In a robot joint this piece carries the turning side of a strain wave gear out to the next link. Take the next link's end face as datum. That link has a 75 mm bore, a 3 mm slot for a dowel, and six countersunk M4 holes 5.5 mm from its face, 60° apart and starting 30° from the slot.

On the other side, 7 mm from the datum, lies the gear's 60 mm ring, which needs centring and is held by sixteen M3 screws on a 54 mm circle. A 24 × 5 mm bearing sits flush with the ring's face and must be free to slide. An 8 mm wire tube is pressed into the middle. The piece turns inside an 80 mm housing bore and must keep the gear's grease in with a 1.5 mm rubber cord. Torque reaches 66 N m. 4,000 a year.

Torque decides the material. If the dowel takes it all, 66 N m at 39 mm is 1,690 N on a 3 mm pin pressed 5 mm deep, or about 113 MPa of mean pressure on the hole, and several times that at its mouth, because the pin stands out. Hence 7075-T6, turned, then drilled and tapped.

A 7 mm disc joins gear and link. A spigot 74.95 mm across and 11 mm long enters the link. Its M4 threads lie 5.4 mm from the shoulder, 0.1 mm nearer than the countersinks, so the screws draw the joint tight. The 62 mm hollow inside it gives room for the M3 heads.

On the gear's side a 1.5 mm deep recess centres the 60 mm ring. The bearing's pocket is 5.5 mm deep, which lets the bearing float 0.5 mm. A 4 mm boss behind it gives the wire tube a bore 5.5 mm long. The edge is 79.7 mm across, and its groove leaves the cord 1.3 mm, a 13 % squeeze.

CAD program (CadQuery, mm):

```python
"""Large output flange. The next link's end face, the datum, lies at z = -57; the gear is toward +z, and the dowel toward +x."""

import cadquery as cq

SEAM = 0.5  # air between two links

NOSE = 56.5  # port's axis to the housing's output end
BAND = 10.5  # width of the flat ring
SOCKET = 75  # port's bore
SEAM_SCREW = 4  # thread
GEAR_D = 80  # crossed roller bearing
SPLINE = (60, 6.5, 54)  # circular spline: diameter, width, screw circle
GEAR_SCREW = 3  # thread
GEAR_HOLES = 16  # how many screws go into the inner ring
DISC = 7  # output flange's thickness
RECESS = 62  # output flange's hollow
BEARING = (24, 5)  # of the input shaft: outside diameter, width

SEAM_PIN = (3, 8)
SEAM_PIN_Z = -3
SEAM_PLAY, SEAM_DRAW = 0.05, 0.1  # of a spigot in its port; its threads lie so much nearer its shoulder than the port's countersinks, so the screws' cones draw it tight
PIN_PRESS = 0.02
LEAD_IN = 0.4
FLOAT = 0.5
WIRE_TUBE = 8
BOSS = 4
SCREW_HEAD = 7.5  # DIN 965, M4

face = -NOSE - SEAM  # where the next link bears on the output flange
end = face - BAND - 0.5  # of the spigot that goes into a port
top = face + DISC
boss = face - BOSS
r = GEAR_D / 2 - 0.15
spigot_r = (SOCKET - SEAM_PLAY) / 2
recess_r = RECESS / 2
pilot = SPLINE[0] / 2
tube = WIRE_TUBE / 2
race_r = BEARING[0] / 2
floor = top - BEARING[1] - FLOAT

# Floor's radius, lower flank and width of the groove for a 1.5 mm cord
groove_r, groove_z, wide = (GEAR_D - 2.6) / 2, face + 2.5, 2

# The radial screws stand as far from the port's face as the flat ring covers them.
seam_sink = SCREW_HEAD + 0.3 + 2 * SEAM_DRAW
seam_z = seam_sink / 2 + 1 - BAND

section = [
    (tube, boss + 0.3), (tube + 0.3, boss), (race_r + 2, boss), (race_r + 2, face), (recess_r, face),
    # spigot
    (recess_r, end + LEAD_IN), (recess_r + LEAD_IN, end), (spigot_r - LEAD_IN, end), (spigot_r, end + LEAD_IN), (spigot_r, face),
    # rim, with the seal groove
    (r, face), (r, groove_z), (groove_r, groove_z), (groove_r, groove_z + wide), (r, groove_z + wide),
    (r, top + 1), (r - 0.5, top + 1.5),
    # seats of the circular spline and the bearing
    (pilot + LEAD_IN, top + 1.5), (pilot, top + 1.5 - LEAD_IN), (pilot, top), (race_r + LEAD_IN, top), (race_r, top - LEAD_IN),
    (race_r, floor), (tube + LEAD_IN, floor), (tube, floor - LEAD_IN),
]
flange = cq.Workplane("XZ").polyline(section).close().revolve(360, (0, 0, 0), (0, 1, 0))

# gear screws
gear_holes = (
    cq.Workplane("XY", origin=(0, 0, face - 1))
    .polarArray(SPLINE[2] / 2, 0, 360, GEAR_HOLES)
    .circle((GEAR_SCREW + 0.4) / 2)
    .extrude(DISC + 2)
)
flange = flange.cut(gear_holes)

# The six screws of a seam
seam_hole = (
    cq.Workplane("YZ", origin=(recess_r - 2, 0, face + seam_z + SEAM_DRAW))
    .circle(SEAM_SCREW / 2)
    .extrude(spigot_r - recess_r + 3)
)
for a in range(30, 360, 60):
    flange = flange.cut(seam_hole.rotate((0, 0, 0), (0, 0, 1), a))

# dowel, with its countersink
pin_r = (SEAM_PIN[0] - PIN_PRESS) / 2
sink_r = (SEAM_PIN[0] + 0.6) / 2
pin_hole = (
    cq.Workplane("XZ", origin=(spigot_r, 0, face + SEAM_PIN_Z))
    .polyline([(0.2, 0), (0.2, sink_r + 0.2), (pin_r - sink_r, pin_r), (-SEAM_PIN[1], pin_r), (-SEAM_PIN[1], 0)])
    .close()
    .revolve(360, (0, 0, 0), (1, 0, 0))
)
flange = flange.cut(pin_hole)

result = flange
```
